Design the fork that a robot joint swings. Datum: the hinge axis, x; z points to the next module.

- Between your cheeks swings a body 39 mm wide, ±90°, sweeping 17 mm radius. From 14.5 mm below the axis it widens to 47 mm.
- A hub enters each cheek from outside, |x| = 20 to 21.7: core 11.2 mm, four keys 3 mm wide out to 7.5 mm radius, then a 16.4 mm flange inside a pressed-in 19 mm ring. The right hub passes up to 2.2 N m.
- A flat lead, 3.4 x 1.1 mm, leaves the left hub and must run hidden to the head.
- Head: mating plane z = 30, end face 27.5. Two hooks at 12.3 to 14.4 mm radius, undersides 0.8 mm above the plane, 56° and 236° from the lock button. The button's 5.4 mm stem is at x = 17.6 and, pressed, reaches down to z = 19.2. An 18 mm contact board lies on the end face, on 1.4 mm pegs at 9.1 mm radius, 150° and 305° from the button; its socket and the lead need a 15.6 mm hole. Plate screws at y = ±11.4 pass into a cover below. Tilt 1.9 N m.

15,000 a year.

I mould the fork in one piece of ABS, with one core for the space between the cheeks and a slide from each side for the hub seats.

It is 46.4 mm wide. The cheeks are about 3 mm thick, round at 14.5 mm radius to stay above the wide part of the body, and flare toward the bridge. The bridge's underside lies 20.2 mm from the axis, 3 mm clear of the body. Only the button's pocket hangs lower, to 18.3 mm, which leaves about 1 mm.

Each key presses with 2.2 / 0.00655 / 4 = 84 N on 1.9 x 1.7 mm: 26 MPa, about two thirds of what ABS bears.

The lead climbs a groove inside the left cheek, 5 mm wide across the ring's seat and 4.4 mm under the bridge, into a hollow bridge, open below for its cover. The groove leaves only about 1.6 mm round the ring, the cheek's weak spot.

The hooks are 1.6 mm thick. At 1.9 N m each pulls about 43 N, or 16 MPa at the root. Windows under them let the core form them.

The model, in build123d:

```python
"""Yoke."""

import math
from functools import cache
from build123d import *

YOKE_L = 30
WALL = 2
DRAFT = 0.6
BOSS_DRAFT = 0.8
PLAY = 0.1
LEAD_IN = 0.3
SHOULDER = ((0, 0), (0.3, 0.4), (0.6, 0.76), (0.8, 0.93), (1, 1))  # share of height and of width, from neck to flat
PILOT = 1.6
CLEAR = 2.2
BOSS = 4.4
GAP = 2.5
CLAW_IN, CLAW_OUT, CLAW_FROM, CLAW_TO = 14.4, 16.5, 42, 86
KEY_FROM, KEY_TO = 12, 78  # the claw beside a lock button is longer: half a turn round, two such claws meet, and the modules don't go together
HOOK_IN = 12.3
HOOK_TO = 70
HOOK_ROOT = 0.3
CLAW_LEAD_IN = 0.8
LUG = 0.8
RAMP = 1.5
PLATE_SCREWS, PLATE_BOSS_END = ((0, 11.4), (0, -11.4)), 9.3
CONTACT_T = 1
LEAD_HOLE = 15.6
CONTACT_PEG_D, CONTACT_PEG_R, CONTACT_PEGS = 1.4, 9.1, (150, 305)  # unevenly set, so that the board fits one way
LOCK_X = 17.6
LOCK_D = 5.4
LOCK_BOSS = 8.4
LOCK_BOSS_TOP = -4.2
LOCK_LOW, BLADE_LOW, LOCK_TRAVEL, LOCK_WALL = -9, -5.1, 1.8, 0.95
THUMB_W = 4.4
THUMB_END = 23.5
NOSE_BACK = 1.1
NOSE_TOP = 1.3
NOSE_TOE = 10.75
TOE_PLAY = 0.6  # the button is gated on the end of its toe, which slides on nothing
WEDGE, WEDGE_SPARE = 15, 0.6  # the nose's flank wedges the other plate against the hooks, and can rise this much more to take up scatter
LOCK_SPRING_D = 3.2
LOCK_SPRING_WIRE = 0.4
LOCK_FLOOR = LOCK_LOW - LOCK_TRAVEL
SWING_DEEP = 33.6
YOKE_W, YOKE_DEEP, YOKE_CORNER, YOKE_FULL, BRIDGE, ARCH = 46.4, 33.8, 7, 17, 20.2, 7
CHEEK_R, CHEEK_IN, CHEEK_SEAT = 14.5, 20, 21.7
YOKE_ROOM = (35, 30, 7)
GROOVE_W = 4.2
GROOVE_FLOOR = -21.05
SPIGOT = 0.6
RING_D = 19
HUB_ROOT = 11.2
HUB_TIP = 7.5
HUB_KEY = 3
CUT = Mode.SUBTRACT
RIGHT, LEFT = Plane.YZ, Plane((0, 0, 0), (0, 1, 0), (-1, 0, 0))  # planes that look along +x and -x
FRONT = Plane.XZ


def polar(radius, angle):
    return radius * math.cos(math.radians(angle)), radius * math.sin(math.radians(angle))


def lean(height, angle=DRAFT):
    return abs(height) * math.tan(math.radians(angle))


def turned(angle):
    return Plane.XY.rotated((0, 0, angle))


def section(wide, deep, radius, z):
    with BuildSketch(Plane.XY.offset(z)) as sketch:
        RectangleRounded(wide, deep, radius)
    return sketch.sketch


def stack(rows, mode=Mode.ADD, grow=0, smooth=False):
    """A loft through rounded rectangles: width, depth, corner radius, height."""
    loft([section(w + 2 * grow, d + 2 * grow, r + grow, z) for w, d, r, z in rows], ruled=not smooth, mode=mode)


def shoulder(wide, deep, radius, z_full, neck, z_neck):
    """The taper from a module's section to its round neck."""
    start, end = (neck, neck, neck / 2 - 0.2), (wide, deep, radius)
    stack([(*(a + (b - a) * t for a, b in zip(start, end)), z_neck + (z_full - z_neck) * f) for f, t in SHOULDER], smooth=True)


def drafted(figure, z0, z1, mode=Mode.ADD, on=Plane.XY, angle=DRAFT):
    """A prism of what figure() draws, full size at z0 and narrower toward z1."""
    root = Plane(on.offset(z0).origin, z_dir=on.z_dir * math.copysign(1, z1 - z0))
    with BuildSketch(on.offset(z0)) as sketch:
        figure()
    with BuildPart() as prism:
        extrude(sketch.sketch, abs(z1 - z0), dir=root.z_dir)
        if angle:
            draft(prism.faces() - prism.faces().filter_by(root), root, angle)
    add(prism.part, mode=mode)


def rounded(wide, deep, radius, z0, z1, grow=0, mode=Mode.ADD, angle=DRAFT):
    drafted(lambda: RectangleRounded(wide + 2 * grow, deep + 2 * grow, radius + grow), z0, z1, mode, angle=angle)


def oblong(x0, x1, y0, y1, mode=Mode.ADD):
    with Locations(((x0 + x1) / 2, (y0 + y1) / 2)):
        Rectangle(abs(x1 - x0), abs(y1 - y0), mode=mode)


def rib(x0, x1, y0, y1, z0, z1, mode=Mode.ADD, on=Plane.XY, angle=DRAFT):
    drafted(lambda: oblong(x0, x1, y0, y1), z0, z1, mode, on, angle)


def peg(d, z0, z1, spots=((0, 0),), mode=Mode.ADD, on=Plane.XY, angle=0):
    """Round bosses, of diameter d at z0; with an angle they narrow toward z1."""
    radii = (d / 2, d / 2 - lean(z1 - z0, angle))[:: 1 if z1 > z0 else -1]
    with Locations(*[on.location * Pos(x, y, (z0 + z1) / 2) for x, y in spots]):
        if angle:
            Cone(*radii, abs(z1 - z0), mode=mode)
        else:
            Cylinder(d / 2, abs(z1 - z0), mode=mode)


def bore(d, z0, z1, spots=((0, 0),), on=Plane.XY, angle=0):
    peg(d, z0, z1, spots, CUT, on, angle)


def pilot(z0, z1, spots):
    """Cored holes for the 2 mm screws, which enter at z0."""
    bore(PILOT + lean(z1 - z0, BOSS_DRAFT), z0, z1, spots, angle=BOSS_DRAFT)
    bore(PILOT + 2 * LEAD_IN, z0, z0 + math.copysign(2 * LEAD_IN, z1 - z0), spots, angle=45)


def sector(r0, r1, a0, a1, mode=Mode.ADD):
    with BuildLine() as rim:
        for r in (r0, r1):
            ThreePointArc(polar(r, a0), polar(r, (a0 + a1) / 2), polar(r, a1))
        for a in (a0, a1):
            Line(polar(r0, a), polar(r1, a))
    make_face(rim.edges(), mode=mode)


def wedge_y(z):
    """The flank of the lock button's nose, and of the other plate, at this height."""
    return -NOSE_BACK - (NOSE_TOP - z) * math.tan(math.radians(WEDGE))


def thumb(grow=0):
    """The lock button's ledge seen from above."""
    with Locations(((LOCK_X + THUMB_END) / 2, 0)):
        SlotOverall(THUMB_END - LOCK_X + 2 * grow, THUMB_W + 2 * grow)


def claw_outline(start, end):
    """A claw seen from above, with its hook."""
    arcs = [(CLAW_OUT, start, end), (CLAW_IN, end, HOOK_TO), (HOOK_IN, HOOK_TO, CLAW_FROM)]
    if start < CLAW_FROM:
        arcs.append((CLAW_IN, CLAW_FROM, start))
    with BuildLine() as rim:
        for (r, a0, a1), (next_r, _, _) in zip(arcs, arcs[1:] + arcs[:1]):
            ThreePointArc(polar(r, a0), polar(r, (a0 + a1) / 2), polar(r, a1))
            Line(polar(r, a1), polar(next_r, a1))
    make_face(rim.edges())


def outermost(edges):
    return max(edges, key=lambda edge: math.hypot((edge @ 0.5).X, (edge @ 0.5).Y))


def claw(top, angle, start=CLAW_FROM, end=CLAW_TO):
    with BuildPart() as post:
        drafted(lambda: claw_outline(start, end), top - GAP - 0.2, top + GAP - PLAY, on=turned(angle), angle=BOSS_DRAFT)
        crown = post.edges().group_by(Axis.Z)[-1]
        chamfer(crown - [outermost(crown)], CLAW_LEAD_IN)
    add(post.part)


def ramp(z):
    """The plane of a hook's underside, which rises toward its leading end."""
    return Plane(Pos(0, 0, z) * Rot(0, 0, (CLAW_FROM + HOOK_TO) / 2) * Rot(RAMP, 0, 0))


def hook_windows(top=0, mode=CUT):
    """The openings under the hooks, through which the mould forms them."""
    with BuildPart() as window:
        drafted(lambda: sector(HOOK_IN - 0.3, CLAW_IN + 0.25, CLAW_FROM - 2, HOOK_TO + 1.5), top - GAP - WALL - 0.2, top + GAP)
        split(bisect_by=ramp(top + LUG), keep=Keep.BOTTOM)
        fillet(outermost(window.faces().sort_by(Axis.Z)[-1].edges()), HOOK_ROOT)
    add([window.part, window.part.rotate(Axis.Z, 180)], mode=mode)


def lock_boss(top=0, foot=9):
    """The swelling of the taper round the lock button."""
    peg(LOCK_BOSS + 0.2, top - foot, top + LOCK_BOSS_TOP, [(LOCK_X, 0)], angle=1)


def lock_pocket(top):
    """The guide of the lock button's stem, the slot for its blade, and the pip that centres its spring."""
    face, floor, slot_floor, spot = top - GAP, top + LOCK_FLOOR, top + BLADE_LOW - LOCK_TRAVEL - PLAY, [(LOCK_X, 0)]
    x0, y0, y1 = NOSE_TOE - TOE_PLAY, wedge_y(-WEDGE_SPARE) - PLAY, NOSE_BACK + PLAY
    peg(LOCK_D + 2 * (PLAY + LOCK_WALL), face - 1.9, floor - 0.9, spot, angle=DRAFT)
    rib(x0 - LOCK_WALL, LOCK_X, y0 - LOCK_WALL, y1 + LOCK_WALL, face - 1.9, slot_floor - 0.9)
    bore(LOCK_D + 2 * PLAY, face, floor, spot, angle=DRAFT)
    rib(x0, LOCK_X, y0, y1, face, slot_floor, CUT)
    drafted(lambda: thumb(0.2), face, top + LOCK_BOSS_TOP, CUT)
    peg(LOCK_SPRING_D - 2 * LOCK_SPRING_WIRE - 0.2, floor, floor + 1.5, spot, angle=8)


def contact_pegs():
    return [polar(CONTACT_PEG_R, angle) for angle in CONTACT_PEGS]


def coupling(top=0, boss_end=PLATE_BOSS_END, lock=True, wired=True):
    """Claws, screw bosses and button pocket on a module's end face; without boss_end the screws pass through.
    Without lock there is neither a button pocket nor a long claw."""
    face = top - GAP
    claw(top, 0, *((KEY_FROM, KEY_TO) if lock else ()))
    claw(top, 180)
    hook_windows(top)
    if boss_end:
        peg(BOSS, face - 1, top - boss_end, PLATE_SCREWS, angle=BOSS_DRAFT)
        pilot(face, top - boss_end, PLATE_SCREWS)
    else:
        bore(CLEAR, face, face - WALL, PLATE_SCREWS)
    if lock:
        lock_pocket(top)
    if wired:
        bore(LEAD_HOLE, face, face - WALL)
        peg(CONTACT_PEG_D, face, face + CONTACT_T - PLAY, contact_pegs(), angle=8)


def hub_keys(z0, z1, grow=0, mode=Mode.ADD, on=Plane.XY):
    """The four keys between a hub and its cheek."""
    with BuildSketch(on.offset(z0)) as keys:
        Circle(HUB_ROOT / 2 + grow)
        for angle in (30, -30):
            Rectangle(2 * (HUB_TIP + grow), HUB_KEY + 2 * grow, rotation=angle)
    extrude(keys.sketch, z1 - z0, mode=mode)


def hub_socket(on, mode):
    hub_keys(CHEEK_IN - 1, CHEEK_SEAT, 0.06, mode, on)


def yoke_arch(mode):
    """The room between the cheeks."""
    low, play = -YOKE_L, lean(YOKE_L + BRIDGE - ARCH)
    with BuildSketch(FRONT) as arch:
        half = CHEEK_IN - lean(BRIDGE - ARCH)
        Polygon((-half - play, low), (half + play, low), (half - lean(ARCH), BRIDGE), (lean(ARCH) - half, BRIDGE), align=None)
        fillet(arch.vertices().group_by(Axis.Y)[-1], ARCH)
    extrude(arch.sketch, YOKE_DEEP, both=True, mode=mode)


def lead_groove():
    """The way for the lead, up the left cheek and round the arch. It is only one core deep, which leaves the eye round the ring 1.6 mm thick."""
    sections, slope = [], lean(YOKE_FULL + CHEEK_R, 0.55)
    for x, z, wide in ((GROOVE_FLOOR - slope, -CHEEK_R - 1, GROOVE_W + 0.8), (GROOVE_FLOOR, YOKE_FULL - 0.4, GROOVE_W + 0.2), (-19.8, BRIDGE, GROOVE_W + 0.1), (-16, YOKE_L - GAP - WALL - 1.3, GROOVE_W)):
        with BuildSketch(Plane.XY.offset(z)) as sketch:
            oblong(x, 0, -wide / 2, wide / 2)
        sections.append(sketch.sketch)
    loft(sections, ruled=True, mode=CUT)


def groove_window(mode):
    """Where the groove crosses the ring's seat, the floor is left open."""
    with BuildSketch(LEFT.offset(CHEEK_IN)) as window:
        Circle(RING_D / 2)
        Rectangle(GROOVE_W + 0.8, RING_D + 1, mode=Mode.INTERSECT)
    extrude(window.sketch, CHEEK_SEAT - CHEEK_IN, mode=mode)


@cache
def make_yoke():
    """The pivot is the x axis."""
    low, face = -CHEEK_R - 0.5, YOKE_L - GAP
    with BuildPart() as yoke:
        rounded(YOKE_W, YOKE_DEEP, YOKE_CORNER, YOKE_FULL, low)
        with BuildSketch(RIGHT):  # the cheeks flare toward the bridge
            Circle(CHEEK_R)
            y, z = polar(CHEEK_R, -8)
            wide = y + lean(YOKE_L - z, 8)
            Polygon((-y, z), (y, z), (wide, YOKE_L), (-wide, YOKE_L), align=None)
        extrude(amount=YOKE_W, both=True, mode=Mode.INTERSECT)
        shoulder(YOKE_W, YOKE_DEEP, YOKE_CORNER, YOKE_FULL, SWING_DEEP - 0.4, face)
        lock_boss(YOKE_L, 11)
        yoke_arch(CUT)
        wide, deep, radius = YOKE_ROOM
        stack([(wide + 0.1, deep + 0.1, radius, YOKE_FULL), (wide - 0.1, deep - 0.1, radius, BRIDGE + 2), (31.4, deep - 0.3, 14, face - WALL)], CUT)
        lead_groove()
        coupling(YOKE_L, boss_end=None)
        bore(BOSS + 2 * PLAY, face - WALL, face - WALL + SPIGOT, PLATE_SCREWS, angle=2)  # the cover's bosses enter here
        for side in (RIGHT, LEFT):
            hub_socket(side, CUT)
            bore(RING_D, CHEEK_SEAT, YOKE_W, on=side)
        groove_window(CUT)
    return yoke.part


result = make_yoke()
```
